At the robot's front stands a steel frame of 22 × 2 mm tube, bent at 36 mm centre-line radius. It is narrower than the hull, so a door post can slip past it and hit the painted skin. We need an arm on each side that meets the post first.

Datum: the axis of the frame's upright on that side. The hull's edge is 80 mm outboard, and its skin 138 mm behind at this height. From there the skin leans forward by 35°, up to a crease 51 mm higher. The arm joins the upright, is level, and must not hook on things as the robot backs away.

Design for a push of 500 N straight back at the arm's outer end. The free end must be safe to touch. The same part has to serve left and right. 80 a year, outdoors.

The frame's tube size and bend radius will do here, so no new tool is needed. The mild steel tube is the rear skid's stock, and welds to the upright.

The arm runs 111 mm outboard on the tube's axis, then turns back through a right angle and ends 44 mm behind. Its outer side is 122 mm out, 42 mm past the hull's edge. The turned-back end lets the robot back away without hooking, and stays about 70 mm clear of the skin. A rubber plug can close it.

The inner end is coped at 22.1 mm to fit round the upright, so the weld runs all round with hardly a gap. Only at front and rear, where the cope's tips are cut off 5 mm from the upright's axis, must it fill up to 1.1 mm.

The push acts 111 mm from the upright's axis, and the tube's front and rear start 5 mm from it, so it bends the tube there with 500 × 0.106 = 53 N m. A section modulus of 577 mm³ gives 92 MPa, well under 235. The arm is flat and level; turned over, it fits the other side.

CAD program (build123d, mm):

```python
"""Bumper, as it sits on the robot's left. The upright's axis stands at x = 151, y = -410, and the arm's axis lies at z = 0; +x is outboard, +y to the rear."""

from build123d import *

STAND_X = 151
STAND_Y = -410
STAND_D = 22
STAND_WALL = 2
STAND_R = 36
BUMPER_X = 262
BUMPER_Y = -366
BUMPER_COPE = 5
COPE_D = 22.1
CENTRED_DOWN = (Align.CENTER, Align.CENTER, Align.MAX)


def drill(seats, d, depth, start=0):
    with Locations(*[s * Pos(0, 0, -start) for s in seats]):
        Cylinder(d / 2, depth, align=CENTRED_DOWN, mode=Mode.SUBTRACT)


def tube_along(points, radius, d, bore):
    """A bent tube through the corners of its centre line."""
    with BuildPart() as tube:
        with BuildLine() as path:
            FilletPolyline(*points, radius=radius)
        with BuildSketch(Plane(points[0], z_dir=Vector(points[1]) - Vector(points[0]))):
            Circle(d / 2)
            if bore:
                Circle(bore / 2, mode=Mode.SUBTRACT)
        sweep(path=path.wire())
    return tube.part


BUMPER_PATH = [(STAND_X + BUMPER_COPE, STAND_Y, 0), (BUMPER_X, STAND_Y, 0), (BUMPER_X, BUMPER_Y, 0)]

with BuildPart() as bumper:
    add(tube_along(BUMPER_PATH, STAND_R, STAND_D, STAND_D - 2 * STAND_WALL))
    drill([Pos(STAND_X, STAND_Y, STAND_D)], COPE_D, 2 * STAND_D)  # coped to the frame's upright

result = bumper.part
```
